Cover a tow tractor's nose and carry its controls; 300 yearly, indoors, often knocked. From the nose tip: x back, y left, z up from the floor, mm.

Body width is 500. Front corners run from x 0, y ±80 to x 100, y ±250. Side panels end at x 327; their front edges rise rearwards at 29° through x 170, z 165. A scanner needs z 126–162 open. Top: z 280.

Control panels lie on a plane falling 11° forwards from x 280, z 280, above a steel console. Down that slope and across:
- 30 mm nuts: 135/−173, 61/−161, 137/163, and 99, 135, 171, 207/−118
- 21 mm nut: 180/−158
- M4: 28/−192, 62/−98, 186/−190, 226/−98, 93/163, 169/163

Display plane: 36° from x 73, z 280. Filter 29 × 113, centred 61 down; M3 studs 12 and 38 down, y ±62.

Corner lamps, z 200: M4 108 apart, 9 mm lead between.

This is a large, shallow shell that gets knocked, at 300 a year. Vacuum-formed 3 mm ABS suits that: it is tough, coloured through, and needs one simple tool, where an injection mould would not pay back. The 3 mm is the finished wall. Over the tool the sheet stretches to just over twice its area, so it must start 6 mm thick; 3 mm sheet would average only 1.4 mm.

Forming asks for a shape that lifts straight off, so the walls lean 3° and the outside edges are rounded to 8 mm, or 5 mm along the raised middle. The shoulders follow the control plane. Between them a level spine runs forwards and ends in the display face.

The rim lies in two planes that meet at x 161, z 162, at the upper edge of the scanner's view. One rises rearwards at 29°, leaving a 1.7 mm seam to the side panels, and the other rises 6° towards the nose. A router trims both.

The button holes are 32 mm, so the 30 mm nuts pass through and clamp the metal panel alone, and the plastic can't creep under them. The M4 panel screws also clamp the shell to the console.

CAD program (build123d, mm):

```python
"""Hood. Here x runs forwards from the nose tip, so the brief's x values are negative."""

from math import atan2, cos, degrees, radians, tan
from build123d import *

HALF_WIDTH = 250
HEIGHT = 280
NOSE_FLAT = 80  # half the width of the front flat
NOSE_CORNER_X = -100
CLEAR_HOLE = {3: 3.4, 4: 4.5, 5: 5.5, 6: 6.6, 8: 9, 10: 11}
HOOD_T = 3
HOOD_BACK_X = -325
HOOD_DRAFT = 3
HOOD_EDGE_R, SPINE_EDGE_R = 8, 5
CHEEK_TIP = (-161, 162)  # x, z of the cheek's lowest corner
CHEEK_ANGLE, BROW_ANGLE = 29, 6  # the lower edge rises so, behind and ahead of that corner
SHOULDER_X, SHOULDER_ANGLE = -280, 11
SPINE_HALF = 81
DISPLAY_X, DISPLAY_ANGLE = -73, 36
SHOULDER = Plane(Location((SHOULDER_X, 0, HEIGHT), (0, SHOULDER_ANGLE, 0)))
DISPLAY = Plane(Location((DISPLAY_X, 0, HEIGHT), (0, DISPLAY_ANGLE, 0)))
HOOD_RIMS = [Plane(Location((CHEEK_TIP[0], 0, CHEEK_TIP[1]), (0, angle, 0))) for angle in (CHEEK_ANGLE, -BROW_ANGLE)]
CORNER_ANGLE = degrees(atan2(-NOSE_CORNER_X, HALF_WIDTH - NOSE_FLAT))
LAMP_Z = 200
LAMP_SCREW_PITCH = 108
LAMP_LEAD_D = 10
LAMP_FACES = [  # z points out of the chamfer, x lies level along it
    Location((NOSE_CORNER_X / 2, side * (HALF_WIDTH + NOSE_FLAT) / 2, CHEEK_TIP[1]), (0, 0, 90 + side * CORNER_ANGLE))
    * Rot(90 - HOOD_DRAFT, 0, 0) * Pos(0, LAMP_Z - CHEEK_TIP[1], 0) for side in (1, -1)]
LAMP_SCREWS = [(side * LAMP_SCREW_PITCH / 2, 0) for side in (-1, 1)]
KEY_PANEL_AT = (131, 163)
STOP_AT, KEY_AT, PENDANT_AT, PIN_BUTTON_AT = (135, -173), (137, 163), (180, -158), (61, -161)  # the last lowers and raises the pin by hand
BUTTON_ROW_Y, BUTTON_FIRST, BUTTON_PITCH = -118, 99, 36
BUTTON_ROW = [(BUTTON_FIRST + k * BUTTON_PITCH, BUTTON_ROW_Y) for k in range(4)]  # white, blue, selector, start
BUTTONS = [STOP_AT, *BUTTON_ROW, PIN_BUTTON_AT, KEY_AT]
BUTTON_ROOM, PENDANT_ROOM = 32, 23  # the nuts pass through console and hood, and clamp the metal panel alone
CONTROL_PANEL_SCREWS = [(28, -192), (62, -98), (186, -190), (226, -98)]
KEY_PANEL_SCREWS = [(KEY_PANEL_AT[0] + side * 38, KEY_PANEL_AT[1]) for side in (-1, 1)]
PANEL_SCREWS = CONTROL_PANEL_SCREWS + KEY_PANEL_SCREWS
DIGITS_AT = (61, 0)
DIGITS_SIZE = (30, 114)
DIGITS_R = 3.5
DISPLAY_STUDS = [(x, y) for x in (12, 38) for y in (-62, 62)]


def both_sides(points):
    """An outline from its +y half."""
    return [*points, *[(x, -y) for x, y in reversed(points)]]


def discs(plane, points, diameter):
    """A sketch of circles, to cut holes with."""
    with BuildSketch(plane) as sketch:
        with Locations(*points):
            Circle(diameter / 2)
    return sketch.sketch


def hood_form(inset, foot):
    """The hood's closed shape, inset from its outside and standing on z = foot: with HOOD_T, the forming tool."""
    lean = tan(radians(HOOD_DRAFT))
    grow = (CHEEK_TIP[1] - foot) * lean - inset / cos(radians(HOOD_DRAFT))
    back, top = HOOD_BACK_X - 30, HEIGHT - inset
    with BuildPart() as shoulders:
        with BuildSketch(Plane.XY.offset(foot)):
            Polygon(*both_sides([(0, NOSE_FLAT), (NOSE_CORNER_X, HALF_WIDTH), (back, HALF_WIDTH)]), align=None)
            offset(amount=grow, kind=Kind.INTERSECTION)
        extrude(amount=top - foot, taper=HOOD_DRAFT)
        split(bisect_by=SHOULDER.offset(-inset), keep=Keep.BOTTOM)
        fillet([e for e in shoulders.edges() if e.center().Z > foot + 1], HOOD_EDGE_R - inset)
    with BuildPart() as spine:
        with BuildSketch(Plane.XY.offset(foot)):
            Polygon(*both_sides([(0, SPINE_HALF + 3), (SHOULDER_X - 30, SPINE_HALF + 3)]), align=None)
            offset(amount=grow, kind=Kind.INTERSECTION)
        extrude(amount=top - foot, taper=HOOD_DRAFT)
        split(bisect_by=DISPLAY.offset(-inset), keep=Keep.BOTTOM)
        fillet([e for e in spine.edges() if e.center().Z > foot + 1], SPINE_EDGE_R - inset)
    return shoulders.part + spine.part


with BuildPart() as hood:
    add(hood_form(0, CHEEK_TIP[1] - 10))
    add(hood_form(HOOD_T, CHEEK_TIP[1] - 20), mode=Mode.SUBTRACT)
    split(bisect_by=Plane.YZ.offset(HOOD_BACK_X))
    for plane in HOOD_RIMS:
        split(bisect_by=plane)
    for points, diameter in ((BUTTONS, BUTTON_ROOM), ([PENDANT_AT], PENDANT_ROOM), (PANEL_SCREWS, CLEAR_HOLE[4])):
        extrude(discs(SHOULDER, points, diameter), amount=2 * HOOD_T, both=True, mode=Mode.SUBTRACT)
    with BuildSketch(DISPLAY):
        with Locations(DIGITS_AT):
            RectangleRounded(*DIGITS_SIZE, DIGITS_R)
        with Locations(*DISPLAY_STUDS):
            Circle(CLEAR_HOLE[3] / 2)
    extrude(amount=2 * HOOD_T, both=True, mode=Mode.SUBTRACT)
    for face in LAMP_FACES:
        for points, diameter in ((LAMP_SCREWS, CLEAR_HOLE[4]), ([(0, 0)], LAMP_LEAD_D)):
            extrude(discs(Plane(face), points, diameter), amount=2 * HOOD_T, both=True, mode=Mode.SUBTRACT)

result = hood.part
```
